Design the piece that carries a drone's motor on the end of its arm. Zero is where the rotor's axis crosses the arm tube's axis; x points outward, z up.

- Motor: flat foot 42 mm in diameter at z = 2, four M3 threads on a 32 mm circle at 45°. Its shaft turns below the foot, down to z = -1, and carries a clip 12 mm in diameter there.
- Arm tube: 25 mm in diameter, ends at x = -39. A hole for a 3 mm pin lies underneath at x = -45.
- A separate cap closes over the tube with two M3 screws at x = -45, y = ±17.
- Speed controller: 50 × 26 × 10 mm, flat against the underside, M3 screws at y = ±18.
- Housing screws, 2.2 mm, pass at (38, 0) and (-32, ±20). At the last two, 8 mm posts of the housing rise from below.
- Room in the housing: 41.8 mm in radius about the rotor's axis near z = 0. Towards the arm it narrows, at x = -52 to an oval 48 mm wide that reaches down to about z = -17.8.
- Five leads leave the tube's end, three for the controller and two for a lamp below it, the thickest 3.4 mm.
- Loads: 35 N thrust with 3.4 N m of rocking, much of it alternating about 130 times a second.
- 900 a year.

Alternating load in a light part points to 7075, milled from solid.

The motor stands on a 4 mm plate, and the tube lies in a half-round saddle 14 mm long with 4 mm of metal below it. A pressed pin in the saddle enters the tube's hole and fixes the angle.

Plate and saddle meet only beside the tube, in two necks 8 mm wide. They carry 3.4 + 35 × 0.038 = 4.7 N m. At the plate's 4 mm depth the section modulus is 43 mm³ and the stress 110 MPa, too much for a sharp corner in fatigue. Two gussets underneath make the necks 11 mm deep: 323 mm³ and 15 MPa. They are 12 mm long and end just before the controller.

The leads pass between the gussets through a 17 × 9 mm way, and 9 mm seats clear the housing's posts. The motor's screws are countersunk, so the controller lies flat. The corner still needs a vibration test.

The part in FreeCAD (millimetres):

```python
"""Motor mount."""

import math
import FreeCAD as App
import Part
from FreeCAD import Vector

UPPER, LOWER = 1, -1
CLEAR = {3: 3.4, 4: 4.5}
PIN_D = 3
PIN_PRESS = 0.02
TUBE_D = 25
BOWL = {UPPER: [(43.5, 0), (41.6, 12), (36, 25)], LOWER: [(43.5, 0), (41.8, -10.5), (37, -20), (32, -23)]}
POD_SCREWS = [(38, 0), (-32, 20), (-32, -20)]
POD_BOSS = {UPPER: 4.6, LOWER: 8}
POD_CLEAR = 2.6
MOUNT_Z, MOUNT_R, MOUNT_EYE, MOUNT_EAR_D, MOUNT_BLEND = 2, 22, 14, 6.4, 4.5
SADDLE_X, SADDLE_L, SADDLE_W = -45, 14, 41
SADDLE_EDGE, SADDLE_KEEL = -6, (5, -16.5)
GUSSET_L, GUSSET_H = 12, 7  # two gussets under the plate carry the rotor's rocking moment into the saddle
LEAD_WAY, BOSS_SEAT = (17, 9), POD_BOSS[LOWER] + 1  # the leads pass between the gussets, and the pod's bosses seat beside them
CLAMP_Y = 17
MOTOR_CIRCLE, COUNTERSINK = 32, 6.72
ESC_SCREW_Y = 18


def polar(r, angle):
    return r * math.cos(math.radians(angle)), r * math.sin(math.radians(angle))


MOTOR_SCREWS = [polar(MOTOR_CIRCLE / 2, a) for a in (45, 135, 225, 315)]
CLAMP_SCREWS = [(SADDLE_X, y) for y in (-CLAMP_Y, CLAMP_Y)]
ESC_SCREWS = [(0, y) for y in (-ESC_SCREW_Y, ESC_SCREW_Y)]


def polygon(points):
    return Part.Face(Part.makePolygon(points + points[:1]))


def slot(a, b, width, normal):
    """A slot's face, from arc centre a to arc centre b."""
    along = (b - a).normalize() * (width / 2)
    side = normal.cross(along)
    outline = [
        Part.LineSegment(a + side, b + side),
        Part.Arc(b + side, b + along, b - side),
        Part.LineSegment(b - side, a - side),
        Part.Arc(a - side, a - along, a + side),
    ]
    return Part.Face(Part.Wire([g.toShape() for g in outline]))


def mount_blank(bottom):
    """The mount's outline, from the bottom up to the plate's top."""
    saddle_end = SADDLE_X - SADDLE_L / 2
    height = MOUNT_Z - bottom
    blank = Part.makeCylinder(MOUNT_R, height, Vector(0, 0, bottom))
    saddle = Part.makeBox(-saddle_end, SADDLE_W, height, Vector(saddle_end, -SADDLE_W / 2, bottom))
    ear = slot(Vector(0, 0, bottom), Vector(*POD_SCREWS[0], bottom), MOUNT_EAR_D, Vector(0, 0, 1))
    ears = [Part.makeCylinder(MOUNT_EAR_D / 2, height, Vector(x, y, bottom)) for x, y in POD_SCREWS[1:]]
    blank = blank.multiFuse([saddle, ear.extrude(Vector(0, 0, height))] + ears).removeSplitter()
    corners = [
        e for e in blank.Edges
        if e.BoundBox.ZLength > height / 2
        and saddle_end + 0.001 < e.CenterOfMass.x < MOUNT_R
        and round(abs(e.CenterOfMass.y), 3) in (SADDLE_W / 2, MOUNT_EAR_D / 2)
    ]
    return blank.makeFillet(MOUNT_BLEND, corners)


def lead_way():
    x, z = SADDLE_X + SADDLE_L / 2, -MOUNT_Z - LEAD_WAY[1] / 2
    y = (LEAD_WAY[0] - LEAD_WAY[1]) / 2
    return slot(Vector(x, -y, z), Vector(x, y, z), LEAD_WAY[1], Vector(1, 0, 0))


(keel, depth), root, rim = SADDLE_KEEL, SADDLE_X + SADDLE_L / 2, BOWL[LOWER][0][0]
flank = keel + (SADDLE_W / 2 - keel) * depth / (depth - SADDLE_EDGE)


def hole(x, y, r):
    return Part.makeCylinder(r, MOUNT_Z - depth + 2, Vector(x, y, depth - 1))


mount = mount_blank(depth)

# the saddle's flanks
reach = SADDLE_L - root
flanks = polygon([
    Vector(-reach, y, z)
    for y, z in [(-flank, MOUNT_Z), (-flank, 0), (-keel, depth), (keel, depth), (flank, 0), (flank, MOUNT_Z)]
])
mount = mount.common(flanks.extrude(Vector(2 * reach, 0, 0)))

# the plate's underside and the gussets' slope
underside = polygon([
    Vector(x, -SADDLE_W, z)
    for x, z in [(root, depth), (rim, depth), (rim, -MOUNT_Z), (root + GUSSET_L, -MOUNT_Z), (root, -MOUNT_Z - GUSSET_H)]
])
mount = mount.cut(underside.extrude(Vector(0, 2 * SADDLE_W, 0)))
mount = mount.cut(lead_way().extrude(Vector(GUSSET_L, 0, 0)))
for x, y in POD_SCREWS[1:]:
    mount = mount.cut(Part.makeCylinder(BOSS_SEAT / 2, GUSSET_H, Vector(x, y, -MOUNT_Z - GUSSET_H)))

saddle_end = SADDLE_X - SADDLE_L / 2
tube = slot(Vector(saddle_end, 0, 0), Vector(saddle_end, 0, 2 * MOUNT_Z), TUBE_D, Vector(1, 0, 0))
mount = mount.cut(tube.extrude(Vector(SADDLE_L, 0, 0))).removeSplitter()

holes = [hole(0, 0, MOUNT_EYE / 2)]
holes += [hole(x, y, POD_CLEAR / 2) for x, y in POD_SCREWS]
holes += [hole(x, y, 3 / 2) for x, y in CLAMP_SCREWS + ESC_SCREWS]
holes.append(hole(SADDLE_X, 0, (PIN_D - PIN_PRESS) / 2))
holes += [hole(x, y, CLEAR[3] / 2) for x, y in MOTOR_SCREWS]
for tool in holes:
    mount = mount.cut(tool)
for x, y in MOTOR_SCREWS:
    mount = mount.cut(Part.makeCone(COUNTERSINK / 2, 0, COUNTERSINK / 2, Vector(x, y, -MOUNT_Z)))

result = mount.removeSplitter()
Part.show(result)
```
